- Closes a servo's gear train, holds its upper bearing and mounts it in the car. Origin: centre of the servo's underside, z up.
- Case: rim 39 x 18, z 17 to 18.3, with a 0.6 mm cord seal and, round (11, 0), an eave of radius 8.79 over it, z 17.7 to 18.1; M2 threads at (±18.1, ±7.6) for M2 x 10 pan screws, each with a 1.9 x 0.5 O-ring; motor and hood 18 wide, x -19.1 to -0.6, to z 23.7.
- Pins, 1.5 diameter, to z 28.5, need steadying: A (-13.78, 2.97), B (-7.09, -1.85), C (0.8, 0).
- Wheels: A 6.4 diameter, hub to z 27.4; B 13.9, to 27.4; C 13.6, to 25.7; output (11, 0) 17.3, to 23.5.
- Output bearing: 10 diameter, z 26.7 to 29.2, 230 N. O-ring 5 x 1 above.
- Output lug: radius 6.7, 30° wide, z 23.5 to 25.5; stop it ±90° from +x at 2.45 N m.
- Mount: posts 42 apart, M3 on 48 x 10.
- Splashes; 5,000 yearly.

The bearing and pin seats must agree with the case, so I mill them all in one set-up from below, in 6061-T6, then cut the outside and anodise. A 10 µm coat closes a bore by about 0.01 mm, which is all the play these seats have, so I mill them that much over the sizes below. The cover sits on the case's deck and locates on the rim with 0.05 mm of play a side.

Inside, the ceiling steps to follow the gears. It stays 0.4 mm above the highest teeth on each pin but comes down to 0.15 mm over each hub, as a small boss that limits end float. Bores of 1.51 mm steady the pins.

The bearing slips into a 10.01 mm seat in the raised crown. Above it, a 6.65 mm bore in a 13.6 mm turret squeezes the O-ring.

The lug runs in an arc whose flat ends stop it. At 2.45 N m they see about 180 MPa. The ears are 2.5 mm thick and 54.5 mm overall, with 4.4 mm holes slit open to the ends. Each case screw gets a shallow seat for its own seal.

The part in CadQuery (millimetres):

```python
"""Top cover. Drawn where it sits on the closed servo"""

import math
import cadquery as cq

LENGTH, WIDTH, HEIGHT, CORNER_R = 41, 20, 29, 1.5
SHOULDER_Z = 17
DECK_Z = 18.3
HOOD_Z = 23.7
RIM_L, RIM_W, RIM_R = 39, 18, 0.8
RIM_PLAY, SEAM_GAP, LEAD_IN = 0.05, 0.05, 0.3
THIN_LEAD_IN, PIN_LEAD_IN = 0.15, 0.1  # where the wall takes no more; what enters there is rounded or chamfered too
HOOD_X, HOOD_R, HOOD_END_X = -10.1, 9.5, -18.45
SCREW_X, SCREW_Y = 18.1, 7.6
CASE_SCREWS = [(i * SCREW_X, j * SCREW_Y) for i in (-1, 1) for j in (-1, 1)]
M2_CLEAR = 2.2
HEAD_SEAT_D = 3.2  # counterbores for the seals of the case screws
SEAL_ROOM = 0.45
SEAL_ROOM_H = 0.7
SCREW_SEAL_ROOM = 0.4
EAR_L, EAR_Z, EAR_T = 54.5, 19.5, 2.5
EAR_HOLES, EAR_HOLE_D, EAR_SLIT = (48, 10), 4.4, 2.6  # standard-size servo mount, 48 x 10
COVER_SCREW_Z, CROWN_X, CROWN_R, CROWN_END_R, CROWN_BEVEL = 25.3, -8.7, 9.9, 8.2, 0.8
TURRET_D, TURRET_Z, TURRET_BEVEL = 13.6, 30.5, 1
GEAR_ROOM, HOOD_ROOM, POCKET_R = 0.1, 0.1, 1.1
END_FLOAT, HEADROOM, THRUST_R = 0.15, 0.4, 1.2  # every gear's end play, the room over its teeth, and the boss that takes its hub
COVER_BEARING_SEAT, COVER_PIN_SEAT, BEARING_RELIEF_H = 10.01, 1.51, 0.1  # slip fits
STOP_ROOM_R, STOP_CORNER = 7.5, 0.8
SKIRT_Z = SHOULDER_Z + SEAM_GAP


class Gear:
    def __init__(self, module, teeth, shift, addendum=1):
        self.module = module
        self.teeth = teeth
        self.shift = shift
        self.addendum = addendum

    @property
    def pitch_r(self):
        return self.module * self.teeth / 2

    @property
    def tip_r(self):
        return self.pitch_r + self.module * (self.addendum + self.shift)


SHIFT = 0.4
TOPPED = 0.9
MOTOR_PINION = Gear(0.3, 9, 0.3)
WHEEL_1 = Gear(0.3, 20, -0.3, TOPPED)
SMALL_PINION = Gear(0.3, 10, SHIFT, TOPPED)
WHEEL_2 = Gear(0.3, 45, -SHIFT)
WHEEL_3 = Gear(0.3, 44, -SHIFT)
LONG_PINION = Gear(0.4, 9, SHIFT, TOPPED)
OUTPUT_WHEEL = Gear(0.4, 42, -SHIFT)
THIN_FACE = 1.5
WHEEL_3_FACE = 1.8
PINION_FACE = 2
PIN_TOP_Z = 28.5
SHIM_T = 0.2
TRAIN_Z = HOOD_Z + SHIM_T

BEARING_WIDTH, OUTER_RING_BORE = 2.5, 8.9  # MR106
OUTPUT_Z, OUTPUT_FACE = 18.3, 5.2
SEAT_Z = 26.7
GLAND_BORE = 6.65
LUG_H = 2
LUG_ANGLE = 30
TRAVEL = 90
WHEEL_TOP_Z = OUTPUT_Z + OUTPUT_FACE
GLAND_Z = SEAT_Z + BEARING_WIDTH
OUTPUT_ROOM_R = OUTPUT_WHEEL.tip_r + 2 * GEAR_ROOM
MOTOR_D = 17


def polar(centre, r, angle):
    return centre[0] + r * math.cos(math.radians(angle)), centre[1] + r * math.sin(math.radians(angle))


def bearing_of(a, b):
    return math.degrees(math.atan2(b[1] - a[1], b[0] - a[0]))


def between(a, to_a, b, to_b):
    """The axis that lies to_a from a and to_b from b, left of the line from a to b."""
    d = math.dist(a, b)
    return polar(a, to_a, bearing_of(a, b) + math.degrees(math.acos((to_a**2 + d**2 - to_b**2) / (2 * to_a * d))))


ORIGIN = (0, 0)
MOTOR_AXIS, OUTPUT_AXIS, AXIS_1_ANGLE = (-10.6, 0), (11, 0), 137
AXIS_3 = polar(OUTPUT_AXIS, OUTPUT_WHEEL.pitch_r + LONG_PINION.pitch_r, 180)
AXIS_1 = polar(MOTOR_AXIS, MOTOR_PINION.pitch_r + WHEEL_1.pitch_r, AXIS_1_ANGLE)
AXIS_2 = between(AXIS_3, WHEEL_3.pitch_r + SMALL_PINION.pitch_r, AXIS_1, SMALL_PINION.pitch_r + WHEEL_2.pitch_r)

# ceilings of the pockets over the train
LOW, HIGH = TRAIN_Z + WHEEL_3_FACE, TRAIN_Z + PINION_FACE + THIN_FACE
CEILINGS = {
    "output": WHEEL_TOP_Z + 2 * END_FLOAT,
    "hood": HOOD_Z + 2 * HOOD_ROOM,
    "stop": WHEEL_TOP_Z + LUG_H + 2 * END_FLOAT,
    "low hub": LOW + END_FLOAT,
    "high hubs": HIGH + END_FLOAT,
    "low teeth": LOW + HEADROOM,
    "high teeth": HIGH + HEADROOM,
}


def level(z, axis=ORIGIN):
    return cq.Workplane("XY", origin=(*axis, z))


def sector(r, angle, height):
    """Symmetric about +x of the output axis."""
    rim = [polar(ORIGIN, r, side * angle / 2) for side in (-1, 0, 1)]
    return (
        level(SHOULDER_Z, OUTPUT_AXIS)
        .moveTo(*ORIGIN)
        .lineTo(*rim[0])
        .threePointArc(rim[1], rim[2])
        .close()
        .extrude(height)
    )


def hood(play, height):
    """The room of the motor hood: a drum with flats on both sides and at its end."""
    flats = level(SHOULDER_Z, (HOOD_END_X - play, 0)).box(
        LENGTH, RIM_W + 2 * min(play, RIM_PLAY), height, centered=(False, True, False)
    )
    return level(SHOULDER_Z, (HOOD_X, 0)).circle(HOOD_R + play).extrude(height).intersect(flats)


def rebate(play, height):
    return (
        level(SHOULDER_Z)
        .rect(RIM_L + 2 * play, RIM_W + 2 * play)
        .extrude(height)
        .edges("|Z")
        .fillet(RIM_R + play)
    )


def mouth_at(piece, z):
    """The inner edges of a piece's flat ring at this height."""
    ring = piece.faces("|Z").filter(lambda f: abs(f.Center().z - z) < 0.01).val()
    return piece.newObject(ring.innerWires()[0].Edges())


def discs(ceiling, *circles):
    room = level(SHOULDER_Z)
    for axis, r in circles:
        room = room.moveTo(*axis).circle(r).extrude(CEILINGS[ceiling] - SHOULDER_Z)
    return room


def cover_pockets():
    """The top cover's pockets over the train."""
    over_motor = (
        hood(HOOD_ROOM, CEILINGS["hood"] - SHOULDER_Z)
        .edges("|Z")
        .edges("<X")
        .fillet(POCKET_R)
        .union(discs("hood", (MOTOR_AXIS, MOTOR_D / 2 + 2 * HOOD_ROOM)))
    )
    over_output = (
        level(SHOULDER_Z, AXIS_3)
        .slot2D(2 * (math.dist(AXIS_3, OUTPUT_AXIS) + OUTPUT_ROOM_R), 2 * OUTPUT_ROOM_R)
        .extrude(CEILINGS["output"] - SHOULDER_Z)
    )
    stop_room = (
        sector(STOP_ROOM_R, 2 * TRAVEL + LUG_ANGLE, CEILINGS["stop"] - SHOULDER_Z)
        .edges("|Z")
        .edges(">Y or <Y")
        .fillet(STOP_CORNER)
    )
    bearing_way = (OUTPUT_AXIS, COVER_BEARING_SEAT / 2 + LEAD_IN + RIM_PLAY)
    over_low = (bearing_way, (AXIS_3, WHEEL_3.tip_r + 2 * GEAR_ROOM))
    over_high = ((AXIS_2, WHEEL_2.tip_r + GEAR_ROOM), (AXIS_1, WHEEL_1.tip_r + 2 * GEAR_ROOM))
    return [
        over_output,
        over_motor,
        discs("stop", bearing_way).union(stop_room),
        discs("low hub", *over_low),
        discs("high hubs", *over_high),
        # over the teeth the ceilings step back, which leaves a thrust boss round each pin
        discs("low teeth", *over_low).cut(discs("low teeth", (AXIS_3, THRUST_R))),
        discs("high teeth", *over_high).cut(discs("high teeth", (AXIS_2, THRUST_R), (AXIS_1, THRUST_R))),
    ]


def cover_seats():
    """The top cover's bores, each as its axis, diameter, mouth, end and lead-in: three pins, the bearing and the O-ring."""
    bearing_end = GLAND_Z + END_FLOAT
    pins = [
        (axis, COVER_PIN_SEAT, CEILINGS[hub], PIN_TOP_Z + GEAR_ROOM, PIN_LEAD_IN)
        for axis, hub in ((AXIS_3, "low hub"), (AXIS_2, "high hubs"), (AXIS_1, "high hubs"))
    ]
    return [
        *pins,
        (OUTPUT_AXIS, COVER_BEARING_SEAT, CEILINGS["low teeth"], bearing_end, LEAD_IN),
        (OUTPUT_AXIS, GLAND_BORE, bearing_end + BEARING_RELIEF_H, TURRET_Z, THIN_LEAD_IN),
    ]


def bore(axis, d, mouth, end, bevel):
    """A hole that goes up from its mouth, with the chamfer there."""
    r, depth = d / 2, end - mouth
    return (
        cq.Workplane("XZ", origin=(*axis, mouth))
        .polyline([(0, 0), (r + bevel, 0), (r, bevel), (r, depth), (0, depth)])
        .close()
        .revolve(360, (0, 0, 0), (0, 1, 0))
    )


def crown():
    """The raised part of the top cover: two circles and their tangents from above."""
    slant = math.degrees(math.acos((CROWN_R - CROWN_END_R) / (OUTPUT_AXIS[0] - CROWN_X)))
    wide, narrow = (
        [polar(centre, r, a) for a in (slant, tip, -slant)]
        for centre, r, tip in (((CROWN_X, 0), CROWN_R, 180), (OUTPUT_AXIS, CROWN_END_R, 0))
    )
    return (
        level(COVER_SCREW_Z)
        .moveTo(*wide[0])
        .threePointArc(wide[1], wide[2])
        .lineTo(*narrow[2])
        .threePointArc(narrow[1], narrow[0])
        .close()
        .extrude(HEIGHT - COVER_SCREW_Z)
    )


def ear_slots():
    holes = level(EAR_Z).rarray(*EAR_HOLES, 2, 2).circle(EAR_HOLE_D / 2).extrude(EAR_T)
    slits = (
        level(EAR_Z)
        .rarray(EAR_L, EAR_HOLES[1], 2, 2)
        .rect(EAR_L - EAR_HOLES[0], EAR_SLIT)
        .extrude(EAR_T)
    )
    return holes.union(slits)


cover = (
    level(SKIRT_Z)
    .rect(LENGTH, WIDTH)
    .extrude(COVER_SCREW_Z - SKIRT_Z)
    .edges("|Z")
    .fillet(CORNER_R)
)
# crown over the gears
cover = cover.union(crown().faces(">Z").edges().chamfer(CROWN_BEVEL))
# turret over the upper bearing
turret = (
    level(HEIGHT, OUTPUT_AXIS)
    .circle(TURRET_D / 2)
    .extrude(TURRET_Z - HEIGHT)
    .faces(">Z")
    .edges()
    .chamfer(TURRET_BEVEL)
)
cover = cover.union(turret)
# mounting ears
ears = (
    level(EAR_Z)
    .rect(EAR_L, WIDTH)
    .extrude(EAR_T)
    .edges("|Z")
    .fillet(CORNER_R)
    .cut(ear_slots())
)
cover = cover.union(ears)
# step for the rim's seal and seat for the rim, with their lead-ins
cover = cover.cut(rebate(SEAL_ROOM, SEAL_ROOM_H)).cut(rebate(RIM_PLAY, DECK_Z - SHOULDER_Z))
cover = mouth_at(cover, SKIRT_Z).chamfer(THIN_LEAD_IN)
cover = mouth_at(cover, SHOULDER_Z + SEAL_ROOM_H).chamfer(LEAD_IN)
# rooms of the gears, and of the lug, whose flat ends stop the output
for pocket in cover_pockets():
    cover = cover.cut(pocket)
# bores with their lead-ins, and the relief over the bearing's inner ring
for seat in cover_seats():
    cover = cover.cut(bore(*seat))
cover = cover.cut(level(GLAND_Z + END_FLOAT, OUTPUT_AXIS).circle(OUTER_RING_BORE / 2).extrude(BEARING_RELIEF_H))
# screw holes, with the seats of their seals
cover = (
    cover.copyWorkplane(level(COVER_SCREW_Z))
    .pushPoints(CASE_SCREWS)
    .cboreHole(M2_CLEAR, HEAD_SEAT_D, SCREW_SEAL_ROOM, COVER_SCREW_Z - DECK_Z)
)

result = cover
```
